An absolute encoder reads the steering angle of a vehicle's wheel unit from the toothed slewing ring. This part drives the encoder's shaft.

All heights are from the plate that carries the encoder.

- Ring: 90 teeth, module 6, 20°, from 6 to 52 mm high. The axes are 324 mm apart.
- Shaft: 10 mm diameter, ending at 35 mm, with a 0.5 mm deep flat from 3 mm upward on the side away from the ring.
- A fixed plate lies at 56 mm.
- A guard surrounds the part with a 65 mm inside radius. Its only hole, 10 mm wide, is 12 mm up, facing the shaft's flat. The part must be set and locked through it.
- It carries only the friction of the encoder's seal. Lost motion under 0.1° at the ring.
- Outdoors, with some grease from the ring. 120 a year.

With almost no torque to carry, the part can be plastic. Acetal does not rust, runs on a steel ring with little grease, and is cheap to turn from rod and hob.

The centre distance asks for 18 teeth of module 6, so the encoder turns five times for one turn of the ring. The teeth are thinned by 0.25 mm to run freely. At the ring's 270 mm radius that is 0.053° of lost motion, inside the limit at 20 °C.

Frost sets the thinning. Acetal shrinks by about 0.0001 of its size per degree more than steel, so at −20 °C the 54 mm pitch radius is 0.22 mm short. That adds 2 × 0.22 × tan 20° = 0.16 mm of play, which makes 0.41 mm or 0.087°, still inside the limit. Teeth thinned by 0.4 mm would come to 0.56 mm or 0.12°, 0.02° too much. At 60 °C the acetal grows by as much, and 0.09 mm of play is left.

A toothed face of 16 mm is ample. Below it is a hub 32 mm in diameter and 18 mm long. An M5 set screw enters the hub 9 mm above its end. With the part standing 3 mm above the plate, the screw faces the guard's opening and bears on the shaft's flat. Put through the teeth instead, it would lie over 40 mm deep. In the hub it has 11 mm of thread, which suits soft acetal.

The bore is reamed to 10.04 mm, for a close slip fit.

The model, in build123d:

```python
"""Encoder pinion. z = 0 is the hub's lower end, 3 mm above the plate; the set screw is on -x, away from the ring."""

from math import acos, atan2, cos, degrees, hypot, pi, radians, sin, tan
from build123d import *

MODULE = 6
PINION_TEETH = 18
BACKLASH = 0.25  # acetal on a steel ring: frost adds 0.16, and heat takes as much away
DOWN = (Align.CENTER, Align.CENTER, Align.MAX)
CUT = Mode.SUBTRACT


def polar(r, angle):
    return r * cos(radians(angle)), r * sin(radians(angle))


def outline(*corners, mode=Mode.ADD):
    """A polygon in the open sketch; a corner (x, y, r) is rounded."""
    with BuildSketch(mode=Mode.PRIVATE) as shape:
        add(Face(Wire.make_polygon([c[:2] for c in corners])))
        for x, y, r in (c for c in corners if len(c) > 2):
            fillet(shape.vertices().sort_by_distance((x, y, 0))[0], r)
    face = shape.sketch.face()
    add(face if face.normal_at().Z > 0 else -face, mode=mode)


def drill(d, depth, places):
    with Locations(*places):
        Cylinder(d / 2, depth, align=DOWN, mode=CUT)


def broken(profile):
    """A turned profile with its chamfers written out: a corner (r, z, c) is broken by c."""
    points = []
    for before, here, after in zip(profile[-1:] + profile[:-1], profile, profile[1:] + profile[:1]):
        if len(here) == 2:
            points.append(here)
            continue
        for other in (before, after):
            share = here[2] / hypot(other[0] - here[0], other[1] - here[1])
            points.append((here[0] + (other[0] - here[0]) * share, here[1] + (other[1] - here[1]) * share))
    return points


def half_section(profile):
    with BuildSketch(Plane.XZ) as section:
        outline(*broken(profile))
    return section.sketch


def gear(teeth, backlash=0.0, hobbed=False, module=MODULE, height=1):
    """Involute teeth of 20 degrees, one tooth on +x. Hobbed roots have the fillet that the hob's tip leaves."""
    pitch, pressure, step = module * teeth / 2, radians(20), 360 / teeth
    base, tip, root, corner = pitch * cos(pressure), pitch + height * module, pitch - 1.25 * module, 0.2 * module
    involute = lambda a: tan(a) - a
    on_flank = lambda r: (r, degrees((pi / 2 - backlash / module) / teeth + involute(pressure) - involute(acos(min(base / r, 1)))))

    def on_fillet(share):
        depth = 1.25 * module - corner
        offset, w = pi * module / 4 + backlash / 2 - depth * tan(pressure) - corner / cos(pressure), share * depth / tan(pressure)
        x, y = pitch - depth * (1 + corner / hypot(depth, w)), w * (1 + corner / hypot(depth, w))
        return hypot(x, y), step / 2 - degrees(atan2(y, x) - (w - offset) / pitch)

    if hobbed:
        curves = [[on_fillet((k / 6) ** 2 * 0.8) for k in range(7)]]
        curves.append([curves[0][-1], *(on_flank(r) for r in (pitch - 0.4 * module, pitch, pitch + 0.3 * module, pitch + 0.65 * module, tip))])
    else:
        curves = [[on_flank(r) for r in (root, pitch, tip)]]
    foot, land, edges = curves[0][0][1], curves[-1][-1][1], []
    for middle in (k * step for k in range(teeth)):
        for points in ([polar(r, middle + side * angle) for r, angle in curve] for side in (-1, 1) for curve in curves):
            edges.append(Edge.make_spline([Vector(p) for p in points]) if hobbed else Edge.make_three_point_arc(*points))
        edges.append(Edge.make_three_point_arc(*(polar(tip, middle + s * land) for s in (-1, 0, 1))))
        edges.append(Edge.make_three_point_arc(*(polar(root, middle + angle) for angle in (foot, step / 2, step - foot))))
    face = Face(Wire.combine(edges)[0])
    return face if face.normal_at().Z > 0 else -face


PINION_TIP = MODULE * (PINION_TEETH / 2 + 1)
ENCODER_HUB, ENCODER_FACE = 18, 16
ENCODER_PINION = [(5.02, 0, 0.5), (16, 0, 0.5), (16, ENCODER_HUB), (PINION_TIP, ENCODER_HUB), (PINION_TIP, ENCODER_HUB + ENCODER_FACE), (5.02, ENCODER_HUB + ENCODER_FACE, 0.5)]

with BuildPart() as pinion:
    extrude(gear(PINION_TEETH, BACKLASH, hobbed=True), ENCODER_HUB + ENCODER_FACE)
    revolve(half_section(ENCODER_PINION), Axis.Z, mode=Mode.INTERSECT)
    drill(5, 13, [Pos(-16, 0, ENCODER_HUB / 2) * Rot(0, -90, 0)])

result = pinion.part
```
